A gearmotor drives two chains, and it must be raised now and then to tighten them. This part carries the gearmotor on a fixed bracket. Datum: output shaft axis and the gearbox's mounting face, mm.

1. Gearbox: pilot 62, four M10 threads on a 92 circle.
2. Bracket: a flat upright sheet, 6.35 thick, in front of this part. It has a window 66 wide round the shaft and upright slots for M10 screws, 57 each side, at heights -32 and 56.
3. The bracket's top leg reaches forward, its upper face at height 132.
4. Travel: 8 down and 34 up, set from above and then locked.
5. Chain pull: up to 6 kN, 61 in front of the face; its downward share reaches 2.8 kN, at the top of the travel. The gearmotor weighs 11 kg.
6. Damp air inside a hull. 600 a year.

The part has to slide flat on the bracket, hold threads and push itself upward. I make it from 9.53 mm S235: laser cut, bent once, then drilled and tapped, and last zinc plated against the damp.

The thickness gives M10 screws nearly one diameter of thread, so no nuts are needed behind the bracket. The gearbox screws are countersunk on the bracket's side, because some of their heads lie beyond its window and would stop the plate sliding.

A tongue 44 wide rises from the plate and bends forward over the bracket's top leg. A jack screw through it, 42 out, presses on the leg and lifts the whole unit. The tongue's underside is at 140.5, which leaves 8.5 for the 8 of downward travel.

If the jack alone carries the load, the tongue's bend sees 2,900 N x 37 mm / 666 mm³ = 161 MPa, below the steel's 235.

The part in CadQuery (millimetres):

```python
"""Motor plate."""

import cadquery as cq

THICK = 9.53
THICK_BEND_R = 12.7
CLEAR = {3: 3.4, 4: 4.5, 5: 5.5, 6: 6.6, 8: 9, 10: 11, 12: 13.5}  # clearance holes by thread
MOTOR_PCD = 92
MOTOR_PILOT = 62
MOTOR_PLATE = [(-62, 18), (-46, 71), (70, 71), (78, 22)]  # up and across from the shaft, one half
TONGUE_TOP = 150
TONGUE_REACH = 62
JACK_REACH = 42
PLATE_SCREWS = [(up, s * 57) for up in (-32, 56) for s in (-1, 1)]


def motor_plate_blank():
    """The gearbox bears on z = 0, with X up. The tongue reaches out over the bracket's top leg."""
    tongue = MOTOR_PLATE[-1]
    plate = (
        cq.Workplane("XY")
        .polyline([*MOTOR_PLATE, *((up, -across) for up, across in MOTOR_PLATE[::-1])])
        .close()
        .extrude(THICK)
        .edges("|Z and (not >X)")
        .fillet(10)
        .faces(">Z")
        .workplane(origin=(0, 0, 0))
        .hole(MOTOR_PILOT + 0.3)
    )
    outer_r = THICK_BEND_R + THICK
    bend_start = TONGUE_TOP - outer_r
    bent_tongue = (
        cq.Workplane("XZ")
        .moveTo(tongue[0], 0)
        .lineTo(bend_start, 0)
        .tangentArcPoint((TONGUE_TOP, outer_r), relative=False)
        .lineTo(TONGUE_TOP, TONGUE_REACH)
        .lineTo(TONGUE_TOP - THICK, TONGUE_REACH)
        .lineTo(TONGUE_TOP - THICK, outer_r)
        .tangentArcPoint((bend_start, THICK), relative=False)
        .lineTo(tongue[0], THICK)
        .close()
        .extrude(tongue[1], both=True)
    )
    return plate.union(bent_tongue)


SUNK_HEAD_D = 22.4  # ISO 10642 M10

plate = (
    motor_plate_blank()
    .copyWorkplane(cq.Workplane("XY", origin=(0, 0, THICK)))
    .polarArray(MOTOR_PCD / 2, 0, 360, 4)
    .cskHole(CLEAR[10], SUNK_HEAD_D, 90, THICK)
    .copyWorkplane(cq.Workplane("XY", origin=(0, 0, THICK)))
    .pushPoints(PLATE_SCREWS)
    .hole(10, THICK)  # M10
    .copyWorkplane(cq.Workplane("YZ", origin=(TONGUE_TOP, 0, JACK_REACH)))
    .hole(10, THICK)  # M10
)

result = plate
```
